Outboard side of a right-hand mecanum wheel; it closes over the rollers' pins. 6,000 a year, and as many mirror images for left-hand wheels.

- Datum: the axle and the wheel's middle plane, z outward.
- Nine steel pins, 2 mm, cross the middle plane 24.2 mm from the axle, 40° apart, leaning 45°; the one at x = 24.2, y = 0 runs toward +y as z rises. They already stand in the inboard plate, up to 0.4 mm off true, and end 14.7 mm from that crossing.
- Rollers: 25 mm long, 11.6 mm across the middle, 9 mm near the ends. They must spin freely.
- Inboard plate: meets this one at z = -4, with a 14.85 mm spigot 2 mm high. Its 2 mm floor has a slot for a peg, 4.55 mm wide and 5.4 mm long radially, on an 11 mm radius, 10° from x toward +y. Unlike hands must not go together.
- Hub insert: 29 mm across, top at z = 11.6. Its four 4.8 mm bosses, on an 11 mm radius at 45°, end at z = -2.4; 2.2 mm screws enter them from inboard.
- Loads per roller: up to 7 N across a pin's end, 3.7 N end thrust.
- Stay inside the 30 mm rolling radius with the soft treads pressed down.
- Moulds open in a straight line, without slides.

Nine standing pins must enter at once, so every seat is open toward the middle plane. Each is 2.15 mm wide at the pin and flares to about 2.95 mm, which gathers a pin nearly 0.5 mm off. The same open side lets the mould draw straight. The pin lies 1.9 mm deep, with an end wall 0.25 mm beyond it.

The plate is injection moulded in ABS: a domed cup with nine teardrop lobes. Each lobe's face is square to its roller and 12.8 mm from the roller's middle, which leaves 0.3 mm of play and takes the thrust. Lobe tips reach a 29 mm radius, 1 mm inside the rolling circle.

The cup's floor is 2.4 mm thick. A 15 mm bore takes the spigot, and four recesses 0.8 mm deep seat the bosses. A 4.4 mm peg stands on the 11 mm radius, 10° off the mirror plane, so a plate of the other hand won't close.

The part in build123d (millimetres):

```python
"""Right outer plate."""

from functools import cache
from math import cos, radians, sin, tan
from build123d import *

ROLLERS, ROLLER_ANGLE = 9, 45
ROLLER_AT = 24.2                            # from the axle to a roller's axis
TREAD_L = 24
CORE_L = 25
PIN_D, PIN_L, PIN_CHAMFER = 2, 30, 0.2
PIN_DEPTH, PIN_PRESS, PIN_SLIT = 2.5, 0.03, 1.7     # the pin's bore in the inner plate: its depth, how much smaller it is, and the slit along it
ROLLER_PLAY, PIN_PLAY = 0.3, 0.25           # at each end of the core, and at the pin's outer end
SEAT_FLARE, SEAT_LEAN = (0.4, 1.8), 8       # the outer plate's seats widen between these distances from the pin's axis, and their end walls lean
SLIP_PLAY = 0.15                            # least play across a moulded seat that a piece is pushed into
DRAFT = 1
LEAD_IN = 0.4
ROOT_R = 0.5
FACE_Z, RIM_Z = 15.3, 9.6                   # the crest of the dome, and its rim
CREST_R, RIM_R, DOME_MID, RIM_LAND = 17.2, 24.6, (21.8, 13), 1.2
MOUTH_R, CUP_R, MOUTH_EDGE = 15.9, 14.7, 0.8
LOBE_AT, LOBE_LONG, LOBE_WIDE = (19.9, 9.6), 7.3, 4.3               # the tips stay 1 inside the rolling circle
LOBE_HIGH, LOBE_DEEP, LOBE_LEAN, LOBE_BLEND = 5.1, 3.7, 0.7, 2
NOTCH_END_R, NOTCH_MID_R, NOTCH_LIFT, NOTCH_REACH = 4.8, 6.6, 0.8, 12             # behind the rollers
DRUM_R, GROOVE_R, GROOVE_TOP_R, GROOVE_Z = 17.2, 22.4, 19.8, 12.4   # under the dome
JOINT_Z, OUTER_FLOOR, INNER_FLOOR = -4, 2.4, 2                      # where the two plates meet
SPIGOT_D, SPIGOT_H, PEG_D, PEG_H = 15, 2, 4.4, 1.6
PEG_ANGLE = 10                                                      # off the mirror plane, so that plates of unlike hands can't be screwed together
PLATE_SCREWS, SCREW_AT, SCREW_ANGLE = 4, 11, 45                     # the peg stands on the same circle
PLATE_SCREW_HOLE = 2.5
CENTRE_Z = 11.6
BOSS_D = 4.8
BOSS_SINK = 0.8
SOCKET_D = 10.8
LOBE_FACE = CORE_L / 2 + ROLLER_PLAY
PIN_FOOT = LOBE_FACE + PIN_DEPTH                                        # from a roller's middle to its pin's inner end
DOWN = (Align.CENTER, Align.CENTER, Align.MAX)


def polar(r, angle):
    return r * cos(radians(angle)), r * sin(radians(angle))


def slope(height, angle=DRAFT):
    return height * tan(radians(angle))


ROLLER_PLANE = Plane((ROLLER_AT, 0, 0), x_dir=(1, 0, 0), z_dir=(0, *polar(1, ROLLER_ANGLE)))


def lobe_half(height, lean):
    """Half of a teardrop lobe: ellipses that shrink from the rim's level to the height given."""
    latitudes = 4, 20, 36, 52, 66, 78, 87       # the first is the draft at the rim
    start = sin(radians(latitudes[0]))
    with BuildPart() as half:
        for latitude in latitudes:
            size, rise = polar(1, latitude)
            share = (rise - start) / (1 - start)
            with BuildSketch(Plane.XY.offset(RIM_Z + height * share)):
                with Locations((LOBE_AT[0] - lean * share, LOBE_AT[1])):
                    Ellipse(LOBE_LONG * size, LOBE_WIDE * size, rotation=180)
        loft()
    return half.part


@cache
def plate_dome():
    """The skin above the rim: a dome with its lobes blended in."""
    lobe = lobe_half(LOBE_HIGH, LOBE_LEAN)
    with BuildPart() as dome:
        with BuildSketch(Plane.XZ):
            with BuildLine():
                Polyline((CREST_R, FACE_Z), (0, FACE_Z), (0, RIM_Z), (RIM_R, RIM_Z))
                Spline((RIM_R, RIM_Z), DOME_MID, (CREST_R, FACE_Z), tangents=(polar(1, 110), polar(1, 175)))
            make_face()
        revolve(axis=Axis.Z)
        with PolarLocations(0, ROLLERS):
            add(lobe)
        fillet(dome.edges(Select.NEW).filter_by_position(Axis.Z, RIM_Z + RIM_LAND, FACE_Z), LOBE_BLEND)
    return dome.part


def plate_underside(inner):
    """All below the rim: the drum down to the other plate, the lobes' undersides, and the spigot or the peg."""
    joint = -JOINT_Z if inner else JOINT_Z
    lobe = lobe_half(-LOBE_DEEP, 0)
    with BuildPart() as under:
        with BuildSketch(Plane.XZ):
            Polygon((0, joint), (DRUM_R + 1, joint), (DRUM_R + 1, RIM_Z - RIM_LAND), (RIM_R - slope(RIM_LAND, 10), RIM_Z - RIM_LAND),
                    (RIM_R, RIM_Z), (0, RIM_Z), align=None)
        revolve(axis=Axis.Z)
        with PolarLocations(0, ROLLERS):
            add(lobe)
        with BuildSketch(Plane.XY.offset(joint)):
            if inner:
                Circle((SPIGOT_D - SLIP_PLAY) / 2)
            else:
                with Locations(polar(SCREW_AT, PEG_ANGLE)):
                    Circle(PEG_D / 2)
        extrude(amount=-(SPIGOT_H if inner else PEG_H))
        chamfer(under.edges().group_by(Axis.Z)[0], LEAD_IN)
    return under.part


def open_slot(half_width, lift, reach):
    """Round at the top and open below, so that the mould draws straight out of it."""
    with BuildSketch() as slot:
        with BuildLine():
            ThreePointArc((-half_width, -lift), (0, -lift - half_width), (half_width, -lift))
            Polyline((half_width, -lift), (half_width + slope(reach), reach), (-half_width - slope(reach), reach), (-half_width, -lift))
        make_face()
    return slot.sketch


def slit_bore():
    """The inner plate's seat: it wraps two thirds round the pin, which so stands by itself even where the fit runs slack.
    The mould's blade strips out through the slit"""
    r, half = (PIN_D - PIN_PRESS) / 2, PIN_SLIT / 2
    lip = (r ** 2 - half ** 2) ** 0.5
    with BuildSketch() as section:
        with BuildLine():
            ThreePointArc((-half, lip), (0, -r), (half, lip))
            Polyline((half, lip), (half + slope(NOTCH_REACH), NOTCH_REACH), (-half - slope(NOTCH_REACH), NOTCH_REACH), (-half, lip))
        make_face()
    return section.sketch


def flared_slot():
    """The outer plate's seat: its flanks widen toward the open side, to gather the standing pin as the plate comes down"""
    half, (start, end) = (PIN_D + SLIP_PLAY) / 2, SEAT_FLARE
    flank = (half, 0), (half + slope(start), start), (half + LEAD_IN, end), (half + LEAD_IN + slope(NOTCH_REACH), NOTCH_REACH)
    with BuildSketch() as section:
        with BuildLine():
            ThreePointArc((-half, 0), (0, -half), (half, 0))
            Polyline(*flank, *[(-x, y) for x, y in reversed(flank)])
        make_face()
    return section.sketch


def pin_seat(inner):
    """The pin is pressed down onto the floor of the inner seat. In the outer one a wall across its end keeps it from the open side"""
    section, floor, lean = (slit_bore(), PIN_FOOT, 2 * DRAFT) if inner else (flared_slot(), PIN_L - PIN_FOOT + PIN_PLAY, SEAT_LEAN)
    with BuildPart() as seat:
        extrude(ROLLER_PLANE.offset(floor) * section, floor - TREAD_L / 2, dir=-ROLLER_PLANE.z_dir)
        pin_corner = ROLLER_PLANE.from_local_coords((0, PIN_D / 2 - PIN_CHAMFER, floor))
        split(bisect_by=Plane(pin_corner, z_dir=(0, *polar(1, lean))), keep=Keep.BOTTOM)
        if inner:
            with Locations(ROLLER_PLANE.offset(LOBE_FACE)):     # lead-in
                Cone(PIN_D / 2 + PIN_CHAMFER + LEAD_IN, PIN_D / 2 + PIN_CHAMFER - LEAD_IN, 2 * LEAD_IN)
    return seat.part


@cache
def plate_hollows(inner):
    """What is cut from below: the groove between drum and rim, and for each roller a notch up to the lobe's face and a seat for the pin."""
    seat = pin_seat(inner)
    with BuildPart() as notch:
        loft([ROLLER_PLANE.offset(z) * open_slot(r, NOTCH_LIFT, NOTCH_REACH) for z, r in ((0, NOTCH_MID_R), (LOBE_FACE, NOTCH_END_R))])
        add(seat)
    with BuildPart() as hollows:
        with BuildSketch(Plane.XZ) as groove:
            foot = JOINT_Z - 1
            Polygon((DRUM_R - slope(GROOVE_Z - foot), foot), (GROOVE_R + slope(RIM_Z - foot, 3), foot), (GROOVE_R, RIM_Z - ROOT_R),
                    (GROOVE_TOP_R, GROOVE_Z), (DRUM_R, GROOVE_Z), align=None)
            fillet(groove.vertices().group_by(Axis.Y)[-1], MOUTH_EDGE)
        revolve(axis=Axis.Z)
        with PolarLocations(0, ROLLERS):
            add(notch.part)
    return hollows.part


def plate_cup(inner):
    """What is cut from above: the cup, and the holes through its floor."""
    joint = -JOINT_Z if inner else JOINT_Z
    floor = joint + (INNER_FLOOR if inner else OUTER_FLOOR)
    with BuildPart() as cup:
        with BuildSketch(Plane.XZ) as section:
            bore, foot = (SOCKET_D + 2 * SLIP_PLAY, joint - SPIGOT_H) if inner else (SPIGOT_D, joint)
            corner, mouth = (CUP_R - slope(CENTRE_Z - floor), floor), (MOUTH_R - MOUTH_EDGE / 4, FACE_Z - MOUTH_EDGE)
            Polygon((0, foot), (bore / 2, foot), (bore / 2 + slope(floor - foot), floor), corner, (CUP_R, CENTRE_Z),
                    mouth, (mouth[0] + MOUTH_EDGE, FACE_Z), (0, FACE_Z), align=None)
            fillet(section.vertices().sort_by_distance(mouth)[0], 2 * MOUTH_EDGE)
            fillet(section.vertices().sort_by_distance(corner)[0], ROOT_R)
        revolve(axis=Axis.Z)
        with Locations((0, 0, floor)):
            with PolarLocations(SCREW_AT, PLATE_SCREWS, SCREW_ANGLE):
                Cylinder(PLATE_SCREW_HOLE / 2, floor - joint, align=DOWN)
                if not inner:
                    Cylinder(BOSS_D / 2 + SLIP_PLAY, BOSS_SINK, align=DOWN)
        if inner:
            with BuildSketch(Plane.XY.offset(joint)):
                with PolarLocations(SCREW_AT, 1, -PEG_ANGLE):
                    SlotOverall(PEG_D + 1, PEG_D + SLIP_PLAY)
            extrude(amount=INNER_FLOOR)
    return cup.part


@cache
def plate(inner):
    dome, underside, hollows, cup = plate_dome(), plate_underside(inner), plate_hollows(inner), plate_cup(inner)
    with BuildPart() as built:
        add(dome)
        add(underside)
        add(hollows, mode=Mode.SUBTRACT)
        add(cup, mode=Mode.SUBTRACT)
    return built.part


result = plate(inner=False)
```
